The rear of a robot's elbow has a service opening under a stiff, domed cast cover. The joint between them must keep out splashed coolant, and fitters will open it many times.

Measure heights from the elbow's axis and widths from the middle.

- Housing: flat machined face, 90 mm wide, from 75 mm below to 89 mm above. The opening is 80 mm wide, from about 69 below to 84 above, with a solid boss behind each screw.
- Cover: flat rim of the same outline.
- Four M4 screws, 34 mm either side of the middle, at 76 above and 63 below.
- Gap between the faces when tightened: 0.8 mm.
- Oil, grease and coolant; IP65.

One for each arm makes 300 a year.

The cover is stiff, so it can press solid rubber evenly between four screws. Nitrile stands oil and coolant. A 1 mm sheet squeezed to 0.8 mm is compressed by 20%. The gasket is cut flat.

The outline is 90 x 164 mm with 7 mm corners, and the band is 5 mm wide along the sides, like the housing's wall.

The screws decide the inner corners. They stand 6 mm inside the band's edge, and the rubber round each 4.5 mm hole is 10.7 mm across, so it reaches out only 5.35 mm. With square inner corners these four discs would be loose pieces. A 20 mm inner radius brings the band in to meet them, so the gasket stays in one piece and 3.1 mm of rubber lies on the inner side of every screw.

CAD program (OpenSCAD, mm):

```openscad
// Elbow gasket.

$fn = 96;

WALL = 5;
GASKET = 1;
CLEARANCE = 4.5;  // M4
TONGUE_HALF = 45;
BLOCK_REAR = -52;
BLOCK_TOP = 90;
BLOCK_R = 92;

function both(spots) = [for (s = spots, way = [1, -1]) [way * s[0], s[1]]];

ELBOW_COVER_SCREWS = both([[34, 76], [34, -63]]);
TAIL_FOOT = -round(sqrt(pow(BLOCK_R, 2) - pow(BLOCK_REAR, 2))) + 1;
TAIL_TOP = BLOCK_TOP - 1;

height = TAIL_TOP - TAIL_FOOT;
middle = [0, (TAIL_TOP + TAIL_FOOT) / 2];

module discs(d, spots) {
    for (spot = spots)
        translate(spot)
            circle(d = d);
}

module pad(size, radius) {
    offset(r = radius)
        square([size[0] - 2 * radius, size[1] - 2 * radius], center = true);
}

module gasket_outline() {
    difference() {
        translate(middle)
            pad([2 * TONGUE_HALF, height], 7);

        // The opening leaves a land around each screw
        difference() {
            translate(middle)
                pad([2 * (TONGUE_HALF - WALL), height - 2 * WALL], 20);
            discs(CLEARANCE + 6.2, ELBOW_COVER_SCREWS);
        }

        discs(CLEARANCE, ELBOW_COVER_SCREWS);
    }
}

module elbow_gasket() {
    linear_extrude(height = GASKET)
        gasket_outline();
}

elbow_gasket();
```
